- Pale cover for the right shoulder of a robotic mower's dark shell. The moulder can't paint, and no screw heads may show.
- Datum: ground under the drive axle's middle; x to the mower's left, y to the rear, z up. The right shoulder lies at negative x.
- The shell below it is sculpted and lies 2.5 mm under the wanted outer surface.
- Screw seats in the shell, open from below, for 2.9 mm screws: (-102, -45, 229), (-130, 62, 248), (-150, 205, 222), (-106, 290, 248).
- Inner neighbour: a spine cover with its edge through (-109, -127), (-85, -98), (-81, 95), (-74, 200), (-72, 304). Behind that, the left shoulder's cover meets it on the middle plane.
- Outer neighbour: the raised wheel arch. Ahead of y = 95 an open gap over the wheel parts the two, and the shoulder ends at x = -154.
- It ends at y = 371 on the middle plane.
- Years of sun and rain, and hands or packing pressing on it.

A second colour without paint means a second moulding. ASA keeps its shade in the sun.

The wall is 2.2 mm, so the panel lies 0.3 mm above the shell. Small errors in either don't make it rock, yet a pressing hand soon finds support. It keeps 0.4 mm from the spine cover, the opposite panel and, behind y = 95, the arch, so the seams look alike and leave room for warmth. Ahead of that it ends with the shell at the open gap over the wheel, about 12 mm from the arch at the axle.

Four bosses reach down to the shell's seats, each 6.2 mm across at its tip with a drafted 2.4 mm pilot hole. The screws come from inside the shell, and the outer face stays whole. All four bosses point straight down, so the panel drops on in one movement and the mould opens without slides.

Behind the arch, where the surfaces meet at a shallow angle, the edge ends in a blunt land. A feather edge there would fill badly and chip in transit. A shallow groove, 1.2 mm wide, marks off a field beside the spine cover as decoration.

The model, in build123d:

```python
"""Right panel: the left one, drawn at positive x, then mirrored to negative x."""

import functools
import math
from build123d import *

SKIN_FLOOR = 30  # the bodies stand on this level, and are trimmed above it
HULL = (  # the top: channel, spine and shoulders
    ((0, -143, 30), (30, -143, 30), (76, -143, 30), (88, -154, 30), (106, -154, 30), (126, -148, 30), (146, -139, 30), (166, -129, 30), (172, -118, 30)),
    ((0, -139, 146), (30, -139, 146), (76, -139, 146), (88, -150, 146), (106, -150, 146), (126, -144, 146), (146, -135, 144), (165, -125, 140), (172, -110, 30)),
    ((0, -93, 216), (30, -93, 216), (54, -93, 216), (68, -101, 226), (86, -99, 224), (119, -88, 223), (140, -79, 221), (168, -64, 210), (173, -62, 30)),
    ((0, -40, 240), (30, -40, 240), (48, -40, 240), (63, -40, 251), (83, -40, 249), (119, -36, 243), (140, -33, 239), (168, -29, 228), (173, -29, 30)),
    ((0, 3, 249), (30, 3, 249), (48, 3, 249), (62, 3, 260), (82, 3, 258), (119, 3, 253), (140, 3, 248), (168, 3, 236), (173, 3, 30)),
    ((0, 15, 260), (30, 15, 260), (53, 15, 259), (61, 15, 262.5), (82, 15, 260.5), (119, 15, 255.5), (140, 15, 250.5), (168, 15, 238.5), (173, 15, 30)),
    ((0, 70, 272), (30, 70, 272), (54, 66, 270), (60, 68, 274), (81, 68, 272), (118, 62, 265), (140, 58, 259), (172, 54, 244), (176, 54, 30)),
    ((0, 107, 276), (32, 107, 276), (48, 94, 274), (54, 98, 278), (80, 97, 276), (117, 92, 268.5), (140, 86, 262), (178, 80, 242), (181, 80, 30)),
    ((0, 113, 280), (34, 113, 280), (50, 102, 279), (57, 106, 279), (80, 107, 277), (117, 102, 269.5), (140, 96, 263), (179, 90, 241), (182, 90, 30)),
    ((0, 158, 284), (30, 158, 284), (48, 158, 283), (62, 158, 282), (92, 162, 278), (116, 150, 271), (141, 136, 262), (180, 124, 234), (183, 124, 30)),
    ((0, 185, 285), (30, 185, 285), (48, 185, 284), (62, 185, 283), (88, 185, 280), (107, 181, 266), (123, 177, 262), (184, 172, 226), (186, 172, 30)),
    ((0, 235, 285), (30, 235, 285), (48, 235, 284), (62, 235, 283), (85, 238, 280), (102, 238, 266), (115, 238, 262), (174, 228, 223), (176, 228, 30)),
    ((0, 262, 285), (26, 275, 285), (44, 290, 284), (58, 298, 283), (78, 305, 280), (91, 312, 267), (102, 314, 262), (136, 304, 228), (138, 305, 30)),
    ((0, 270, 285), (16, 285, 285), (28, 300, 284), (40, 310, 283), (54, 322, 280), (68, 344, 267), (86, 372, 259), (88, 388, 228), (89, 390, 30)),
    ((0, 275, 285), (6, 286, 285), (11, 300, 284), (16, 310, 283), (22, 322, 280), (28, 346, 267), (36, 376, 260), (38, 418, 228), (38, 420, 30)),
    ((0, 280, 285), (0, 286, 285), (0, 300, 284), (0, 310, 283), (0, 322, 280), (0, 346, 267), (0, 376, 260), (0, 418, 228), (0, 420, 30)),
)
HULL_ROW_BLENDS = (0, 14, None, 3, 3, None, 3, 3, 7, 7, None, None, None, None)
HULL_COLUMN_BLENDS = (None, 4, 4, 6, 6, 7, 6)
FLANK = (  # the nose with its ledge, the arch over the wheel, the side and the tail
    ((0, -173, 30), (72, -173, 30), (135, -170, 30), (162, -163, 30), (170, -160, 30), (203, -144, 30), (209, -136, 30), (210, -133, 30), (211, -130, 30), (212, -127, 30)),
    ((0, -170, 145), (72, -170, 145), (135, -167, 145), (162, -160, 145), (170, -157, 145), (200, -142, 143), (206, -134, 125), (208, -130, 100), (210, -126, 75), (212, -120, 30)),
    ((0, -143, 155), (72, -143, 155), (135, -137, 159), (162, -132, 160), (169, -134, 195), (199, -122, 188), (205, -116, 160), (207, -112, 125), (210, -108, 85), (212, -104, 30)),
    ((0, -115, 160), (72, -115, 160), (135, -108, 166), (162, -105, 167), (168, -103, 246), (198, -96, 240), (204, -90, 195), (206, -88, 150), (209, -86, 100), (211, -84, 30)),
    ((0, -32, 166), (72, -32, 166), (135, -32, 168), (161, -32, 170), (168, -32, 269), (198, -29, 264), (204, -29, 205), (206, -29, 160), (208, -29, 110), (210, -29, 30)),
    ((0, 45, 170), (72, 45, 170), (130, 45, 172), (160, 45, 174), (167, 45, 282), (197, 50, 274), (202, 50, 205), (204, 50, 160), (206, 50, 115), (208, 50, 30)),
    ((0, 104, 174), (66, 104, 174), (124, 104, 176), (157, 104, 178), (164, 104, 265), (196, 100, 250), (200, 100, 184), (202, 100, 172), (204, 100, 140), (207, 100, 30)),
    ((0, 140, 176), (60, 140, 176), (105, 140, 178), (126, 140, 182), (138, 144, 263), (195, 130, 231), (198, 130, 180), (200, 130, 176), (202, 130, 146), (205, 130, 30)),
    ((0, 162, 182), (60, 162, 182), (105, 162, 186), (130, 162, 192), (148, 164, 244), (192, 160, 231), (195, 160, 185), (197, 160, 181), (199, 160, 150), (202, 160, 30)),
    ((0, 190, 190), (60, 190, 190), (110, 190, 194), (140, 190, 204), (164, 190, 235), (189, 192, 232), (191, 192, 190), (193, 192, 186), (195, 192, 154), (197, 192, 30)),
    ((0, 212, 190), (60, 212, 190), (110, 212, 194), (138, 212, 202), (160, 208, 217), (186, 212, 215), (187, 213, 192), (189, 214, 188), (190, 214, 157), (192, 215, 30)),
    ((0, 240, 190), (55, 245, 190), (100, 250, 194), (124, 254, 202), (144, 258, 219), (167, 264, 217), (168, 265, 197), (170, 266, 193), (171, 266, 163), (173, 267, 30)),
    ((0, 262, 190), (45, 275, 190), (80, 290, 194), (100, 298, 202), (118, 304, 221), (141, 313, 219), (142, 314, 201), (143, 315, 197), (144, 315, 168), (146, 316, 30)),
    ((0, 285, 190), (28, 315, 190), (50, 345, 194), (64, 362, 202), (76, 376, 222), (93, 394, 220), (94, 395, 204), (95, 396, 200), (96, 397, 172), (97, 399, 30)),
    ((0, 295, 190), (12, 325, 190), (22, 360, 194), (28, 385, 202), (34, 402, 222), (41, 426, 220), (41, 427, 204), (42, 429, 200), (42, 430, 172), (43, 433, 30)),
    ((0, 300, 190), (0, 325, 190), (0, 360, 194), (0, 385, 202), (0, 402, 222), (0, 426, 220), (0, 427, 204), (0, 429, 200), (0, 430, 172), (0, 433, 30)),
)
FLANK_ROW_BLENDS = (9, None, 14, None, 22, 8, 3, 4, 4, 4, None, None, None, None)
FLANK_COLUMN_BLENDS = (None, None, 0, 6, 5, 0, 0, 0)
PANEL = 2.2
DRAFT, CORE_DRAFT = 1, 0.6
WINDOW_DRAFT = 5
SEAM = 0.4
FAR = 500  # reach of a cut that goes through everything
PILOT = 3.3
SMALL_BOSS = 6.2
SMALL_PILOT = 2.4
WELL_X, GAP_END = 154, 95  # the wheel well begins here; the arch is open at the top as far back as this
SPINE = ((110, -175, 0), (109, -127, 4), (85, -98, 8), (81, 95, 900), (74, 200, 900), (72, 304, 42))
PANEL_FOOT, PANEL_TAIL = ((100, 176), (170, 168)), ((0, 371), (28, 371), (83, 366))  # lower front edge (x, z); rear edge (x, y)
PANEL_END = ((347, 215), (352, 233), (367.5, 259))  # the rear edge goes on down the steep side, (y, z)
PANEL_LAND = ((141, 146, 0), (144, 152, 12), (160.5, 161.5, 5), (160, 177, 30), (165.5, 191, 15), (180, 203.5, 0), (180, 146, 0))  # behind the arch its edge ends in a land, not in a feather
HATCH_LINE = ((70, -82, 0), (119, -60, 6), (117, 79, 6), (70, 98, 0))
GROOVE_W, GROOVE_DEPTH = 1.2, 0.5
PANEL_SEATS = ((102, -45, 229), (130, 62, 248), (150, 205, 222), (106, 290, 248))


def blended(points, blends):
    """The control points of a chain of quadratic arcs that follows the points and rounds their corners."""
    chain = [points[0]]
    for k, blend in enumerate((*blends, 0), 1):
        here = points[k]
        before, after = (here + (p - here) * (0.5 if blend is None else min(blend / (p - here).length, 0.4) if blend else 0)
                         for p in (points[k - 1], points[min(k + 1, len(points) - 1)]))
        if blend is not None or k == 1 or blends[k - 2] is not None:
            chain += [(chain[-1] + before) / 2, before]
        if blend != 0:
            chain += [here, after]
    return chain


def sunk(net, depth):
    """The net moved inward by depth; points on the middle plane and on the floor stay on them."""
    net = [[Vector(p) for p in row] for row in net]
    last_row, last_column = len(net) - 1, len(net[0]) - 1
    cells = {(i, j): (net[i + 1][j + 1] - net[i][j]).cross(net[i][j + 1] - net[i + 1][j]).normalized() for i in range(last_row) for j in range(last_column)}
    inward = -math.copysign(1, sum(n.Z for n in cells.values()))
    inner = []
    for i, row in enumerate(net):
        inner.append([])
        for j, p in enumerate(row):
            normals = [cells[key] * inward for key in ((i - 1, j - 1), (i - 1, j), (i, j - 1), (i, j)) if key in cells]
            step = Vector()
            for _ in range(12):
                step += sum((n * (depth - step.dot(n)) for n in normals), Vector()) / len(normals)
                step = Vector(step.X * (p.X > 0), step.Y, step.Z * (p.Z > SKIN_FLOOR))
            inner[-1].append(p + step)
    return inner


def sculpted(net, row_blends, column_blends, depth=0.0):
    """The half body under a net, depth inside it, closed on the middle plane and on the floor."""
    rows = [blended(row, column_blends) for row in sunk(net, depth)]
    columns = [blended(column, row_blends) for column in zip(*rows)]
    faces = [Face.make_bezier_surface([column[i:i + 3] for column in columns[j:j + 3]]) for j in range(0, len(columns) - 1, 2) for i in range(0, len(columns[0]) - 1, 2)]
    sides = (columns[0], columns[-1], [column[0] for column in columns], [column[-1] for column in columns])
    border = [side[k:k + 3] for side in sides for k in range(0, len(side) - 1, 2)]
    middle = [arc for arc in border if all(abs(p.X) < 1e-6 for p in arc)]
    floor = [arc for arc in border if all(abs(p.Z - SKIN_FLOOR) < 1e-6 for p in arc)]
    ends = sorted((p for arc in floor for p in arc if abs(p.X) < 1e-6), key=lambda p: p.Y)
    for arcs in (middle, floor):
        faces.append(Face(Wire([Edge.make_line(ends[0], ends[-1]), *(Edge.make_bezier(*arc) for arc in arcs)])))
    return Solid(Shell(faces))


@functools.cache
def hull(depth):
    return sculpted(HULL, HULL_ROW_BLENDS, HULL_COLUMN_BLENDS, depth)


@functools.cache
def flank(depth):
    return sculpted(FLANK, FLANK_ROW_BLENDS, FLANK_COLUMN_BLENDS, depth)


SECTION_X, SECTION_Y = Plane.YZ, Plane.XZ


def lean(height, draft=DRAFT):
    return abs(height) * math.tan(math.radians(draft))


def whole(half):
    """The corners of a symmetric outline, from those of its left half."""
    return [*half, *((-x, *rest) for x, *rest in reversed(half))]


def outline(corners, inset=0.0, z=0.0):
    """A flat face with the corners (x, y, radius), moved in by inset."""
    points = [Vector(x, y, z) for x, y, _ in corners]
    hand = math.copysign(1, sum(a.cross(b).Z for a, b in zip(points, points[1:] + points[:1])))
    bends = []
    for k, (point, (_, _, radius)) in enumerate(zip(points, corners)):
        come, go = (point - points[k - 1]).normalized(), (points[(k + 1) % len(points)] - point).normalized()
        n1, n2 = (Vector(-way.Y, way.X) * hand for way in (come, go))
        mitre, convex = (n1 + n2) / (1 + n1.dot(n2)), math.copysign(1, come.cross(go).Z * hand)
        radius = max(radius - convex * inset, 0.5) * convex if radius else 0
        centre = point + mitre * (inset + radius)
        bends.append([centre - n * radius for n in (n1, mitre.normalized(), n2)])
    edges = []
    for before, bend in zip(bends[-1:] + bends, bends):
        edges.append(Edge.make_line(before[2], bend[0]))
        if (bend[2] - bend[0]).length > 1e-6:
            edges.append(Edge.make_three_point_arc(*bend))
    return Face(Wire(edges))


def prism(corners, start, end, plane=Plane.XY, inset=0.0):
    return Solid.extrude(plane * outline(corners, inset, start), plane.z_dir * (end - start))


def sharp(points):
    return [(a, b, 0) for a, b in points]


def posts(points, d, start, end, draft=DRAFT, mode=Mode.ADD):
    """Round posts that are d across at start and widen by the draft toward end; a point with a third number starts that much higher."""
    solids = []
    for x, y, *rise in points:
        foot = Plane((x, y, start + sum(rise)), z_dir=(0, 0, end - start))
        solids.append(Solid.make_cone(d / 2, d / 2 + lean(end - start, draft), abs(end - start), foot) if draft else Solid.make_cylinder(d / 2, abs(end - start), foot))
    add(solids, mode=mode)


def pilots(points, mouth, floor, small=False):
    """Drafted holes for thread-forming screws, each with a lead-in."""
    d = SMALL_PILOT if small else PILOT
    posts(points, d, mouth, floor, -CORE_DRAFT, Mode.SUBTRACT)
    posts(points, d + 0.8, mouth, mouth + math.copysign(0.6, floor - mouth), -45, Mode.SUBTRACT)


@functools.cache
def top_skin(depth):
    """The hull, less the gaps over the wheels."""
    slant = lean(FAR / 2, WINDOW_DRAFT)
    return hull(depth) - prism(sharp([(-FAR, 0), (GAP_END - slant, 0), (GAP_END + slant, FAR), (-FAR, FAR)]), WELL_X, FAR, SECTION_X)


def cover_bosses(points):
    """The bosses of a cover, to be taken out of the room under it."""
    with BuildPart() as tubes:
        posts(points, SMALL_BOSS, 0, 40)
        pilots(points, 0, 40, small=True)
    return tubes.part


def make_left_panel():
    (x0, z0), (x1, z1) = PANEL_FOOT
    groove = prism(HATCH_LINE, 0, FAR, inset=-GROOVE_W / 2) - prism(HATCH_LINE, 0, FAR, inset=GROOVE_W / 2) - hull(GROOVE_DEPTH)
    (_, foot), *_, (_, top) = PANEL_END
    corner = PANEL_TAIL[-1][0] + 0.5
    end = prism(sharp([*PANEL_END, (FAR, top), (FAR, foot)]), 0, FAR, SECTION_X) & prism(sharp([(corner - lean(top, 10), 0), (corner + 1, top + 1), (FAR, top + 1), (FAR, 0)]), -FAR, FAR, SECTION_Y)
    with BuildPart() as panel:
        add(top_skin(0))
        add(top_skin(PANEL) - cover_bosses(PANEL_SEATS), mode=Mode.SUBTRACT)
        add(flank(-SEAM), mode=Mode.SUBTRACT)
        add(prism(whole(SPINE), 0, FAR, inset=-SEAM), mode=Mode.SUBTRACT)
        add(prism(sharp([(x0, 0), (x0, z0), (x1, z1), (x1, 0)]), 0, FAR, SECTION_Y), mode=Mode.SUBTRACT)
        add(prism(sharp([(-1, 0), (SEAM / 2, 0), (SEAM / 2, PANEL_TAIL[0][1]), *PANEL_TAIL[1:], (FAR, PANEL_TAIL[-1][1]), (FAR, FAR), (-1, FAR)]), 0, FAR), mode=Mode.SUBTRACT)
        add([end, prism(PANEL_LAND, 0, FAR), groove], mode=Mode.SUBTRACT)
    return panel.part


with BuildPart() as panel:
    add(make_left_panel())
    mirror(about=Plane.YZ, mode=Mode.REPLACE)

result = panel.part
```
